- Arm that holds a glue hose's conduit beside a robot's tool.
- Datum: the tool axis on the flat mounting face; x points away from the conduit.
- Mounting face: round, 232 mm across, with M8 threads at (−103, ±14).
- Conduit clamp: centred at x = −315, foot 88 mm across the bar and 30 mm along it, with M8 screws at y = ±30. A counter-clamp of the same size grips from the other side. The conduit runs along x, with its centre 122 mm off the bar's outer face.
- Air-valve block: foot from x = −242 to −172, M6 screws at (−232, 0) and (−182, 0), put in from its own side.
- Load: clamp and hanging hose weigh about 8 kg; allow three times that for fast moves, 240 N in any direction.
- Warm, dusty surroundings near a glue head.
- Quantity: 1,000 a year.

All the fixings lie in one plane, so a flat bar does the job. It is laser-cut from 12 mm S235, with no bends or welds.

The bar is 52 mm wide at its inner end and tapers to 28 mm. The weakest place is at the two mounting screws, where 29 mm of width remains between and beside the holes. The 240 N acts at the conduit, 212 mm further out and 122 + 6 = 128 mm from the middle of the bar's thickness. In the worst direction its lever is √(212² + 128²) = 247.6 mm, and the stress is 59,400 / 706 = 84 MPa, low enough for mild steel that is shaken all day.

At the clamp the bar widens to 88 mm, so both clamp halves bear on it over their full length. The two M6 threads are tapped straight into the 12 mm plate, which saves nuts under the valve block. Beyond the clamp a plain 28 mm tail runs on to x = −425. Corners have a 6 mm radius, and the bar is painted.

The model, in build123d:

```python
"""Hose bar."""

import math
from collections import namedtuple
from build123d import *

CLEARANCE = {3: 3.4, 4: 4.5, 5: 5.5, 6: 6.6, 8: 9, 10: 11, 12: 13.5, 16: 17.5}
SIDES = {"+X": (1, 0, 0), "-X": (-1, 0, 0), "+Y": (0, 1, 0), "-Y": (0, -1, 0), "+Z": (0, 0, 1), "-Z": (0, 0, -1)}


def across(axis, level):
    return {"X": Plane.YZ.offset(level), "Y": Plane.XZ.offset(-level), "Z": Plane.XY.offset(level)}[axis[-1]]


def spot(axis, level, at=(0, 0)):
    return across(axis, level).from_local_coords(at)


def facing(side, level, at=(0, 0), x=None):
    """A place on that level whose z points to the side."""
    return Plane(spot(side, level, at), x_dir=SIDES.get(x, x) or across(side, 0).x_dir, z_dir=SIDES[side]).location


def mirrored(points):
    return [*points, *[(u, -v) for u, v in points if v]]


def polygon(points, r=0):
    with BuildSketch() as sketch:
        with BuildLine():
            Polyline(*points, close=True)
        make_face()
        if r:
            fillet(sketch.vertices(), r)
    return sketch.face()


def oblong(u0, u1, v0, v1, r=0):
    return polygon([(u0, v0), (u1, v0), (u1, v1), (u0, v1)], r)


def slab(axis, outline, low, high, rounds=(0, 0), to=None):
    """An outline extruded along an axis, or drafted to another, with the edges of its low and high end rounded."""
    with BuildPart() as part:
        if to:
            loft([across(axis, low) * outline, across(axis, high) * to], ruled=True)
        else:
            extrude(across(axis, low) * outline, high - low, dir=SIDES["+" + axis])
        for end, r in zip((0, -1), rounds):
            if r:
                fillet(part.faces().sort_by(getattr(Axis, axis))[end].edges(), r)
    return part.part


def rod(axis, d, low, high, at=(0, 0)):
    return Solid.make_cylinder(d / 2, high - low, Plane(facing("+" + axis, low, at)))


HOSE_BAR_SCREWS = mirrored([(-103, 14)])
Sheet = namedtuple("Sheet", "t outline r holes windows flanges threads", defaults=((), (), (), ()))  # holes: (d, places); windows: (outline, r); threads: (size, places)


def shifted(points, by):
    return [(u + by[0], v + by[1]) for u, v in points]


HOLDER_SCREWS = mirrored([(0, 30)])
TOOL_HOLDER_X = -315
LINE_BLOCK_SCREWS = [(-232, 0), (-182, 0)]
HOSE_BAR = Sheet(12, [(-92, -26), (-92, 26), (-150, 14), (-280, 14), (-295, 44), (-335, 44), (-350, 14), (-425, 14), (-425, -14), (-350, -14), (-335, -44), (-295, -44), (-280, -14), (-150, -14)], 6,
                 [(CLEARANCE[8], HOSE_BAR_SCREWS + shifted(HOLDER_SCREWS, (TOOL_HOLDER_X, 0)))], threads=[(6, LINE_BLOCK_SCREWS)])


def bend_radius(sheet):
    return math.ceil(1.25 * sheet.t)


sheet = HOSE_BAR

r = bend_radius(sheet)
with BuildPart() as part:
    with BuildSketch():
        add(polygon(sheet.outline, sheet.r))
        for d, places in (*sheet.holes, *sheet.threads):
            with Locations(*places):
                Circle(d / 2, mode=Mode.SUBTRACT)
        for window in sheet.windows:
            add(polygon(*window), mode=Mode.SUBTRACT)
    extrude(amount=sheet.t, dir=(0, 0, 1))
    for flange in sheet.flanges:
        edge = Vector(flange.end) - Vector(flange.start)
        place = Plane(flange.start, x_dir=edge, z_dir=(0, 0, 1)).location
        add(place * Solid.revolve(Plane.XZ * oblong(0, edge.length, 0, sheet.t), 90, Axis((0, 0, r + sheet.t), (-1, 0, 0))))
        add(place * slab("Z", oblong(0, edge.length, -r - sheet.t, -r), r + sheet.t, r + sheet.t + flange.length))
        add([place * rod("Y", d, -r - sheet.t - 1, 1 - r, (u, r + sheet.t + v)) for d, u, v in flange.holes], mode=Mode.SUBTRACT)

result = part.part
```
